A robotic mower drives and steers on two rear wheels, and this part gives each of them its grip on wet grass and soil; 8,000 are needed a year. It sits on a rim of glass-filled polypropylene, 47 mm wide and 208 mm across at mid-width, which tapers by 0.6 degrees a side toward the outer face and has ten keys, 4 mm wide, standing 0.95 mm out and running 37 mm from the inner face. The axle is 112 mm above the lawn, the wheel arch has a radius of 130 mm, and each wheel carries up to 72 N and turns with up to 16 N m.

Grip on grass needs edges that dig in, and the rim must not turn inside the tyre. I mould it in TPE straight over the rim, so no separate fitting or glue is needed. The ten keys take the torque: 16 N m at 104 mm is 154 N, or 15 N on each.

The base is 3 to 3.5 mm thick, and lugs 4.5 mm high bring the radius to 112 mm. There are 24 in each of two rows, set half a pitch apart, so a fresh lug meets the ground every 15 mm and the wheel runs more evenly than with full-width bars. Each lug narrows from 9.5 mm at its root to 6.5 mm at its tip. If one lug takes the whole 143 N of pull, its root of 9.5 × 23.5 mm sees 0.6 MPa in shear and, with the pull at the tip 4.5 mm out, 1.8 MPa in bending, well under the 5 MPa or more at which a tyre-grade TPE breaks. The mould parts between the two rows, and both rows draft away from that line, so two plain halves release every lug.

The part in CadQuery (millimetres):

```python
"""Tyre. Moulded over the rim and its keys."""

import math
import cadquery as cq

WHEEL_R = 112
WHEEL_W = 47
LUGS, LUG_H, LUG_ROOT, LUG_TIP = 24, 4.5, 9.5, 6.5  # lugs in each of the two staggered rows
TYRE_T = 3.5
TYRE_KEYS = 10
RIM_R = WHEEL_R - LUG_H - TYRE_T


def tan(degrees):
    return math.tan(math.radians(degrees))


base, middle, lean = WHEEL_R - LUG_H, WHEEL_W / 2, WHEEL_W / 2 * tan(0.6)


def lug_section(inset):
    """The lug's outline moved inward; rounded corners stay concentric."""
    root, tip = LUG_ROOT / 2 + 0.5, LUG_TIP / 2
    slope = (root - tip) / (LUG_H + 1.5)
    narrowing = inset * math.hypot(1, slope)
    x0, x1 = base - 1.5 + inset, WHEEL_R - inset
    y0 = root - slope * inset - narrowing
    y1 = tip + slope * inset - narrowing
    return (
        cq.Sketch()
        .polygon([(x0, -y0), (x1, -y1), (x1, y1), (x0, y0), (x0, -y0)])
        .vertices(">X")
        .fillet(1.5 - inset)
    )


upper_lug = (
    cq.Workplane("XY", origin=(0, 0, middle))
    .placeSketch(lug_section(0), lug_section(lean).moved(cq.Location((0, 0, middle))))
    .loft(ruled=True)
)
lower_lug = upper_lug.mirror("XY", (0, 0, middle))

upper_row = (
    cq.Workplane("XY")
    .polarArray(0, 0, 360, LUGS)
    .eachpoint(lambda loc: upper_lug.val().moved(loc))
)
lower_row = (
    cq.Workplane("XY")
    .polarArray(0, 180 / LUGS, 360, LUGS)
    .eachpoint(lambda loc: lower_lug.val().moved(loc))
)

tyre_keys = (
    cq.Workplane("XY")
    .polarArray(RIM_R, 180 / TYRE_KEYS, 360, TYRE_KEYS)
    .rect(2.4, 4)
    .extrude(WHEEL_W - 10, taper=0.6)
)

tyre = (
    cq.Workplane("XZ")
    .polyline([(RIM_R + lean, 0), (base - lean, 0), (base, middle), (base - lean, WHEEL_W), (RIM_R - lean, WHEEL_W)])
    .close()
    .revolve(360, (0, 0, 0), (0, 1, 0))
    .union(upper_row)
    .union(lower_row)
    .cut(tyre_keys)
)

result = tyre
```
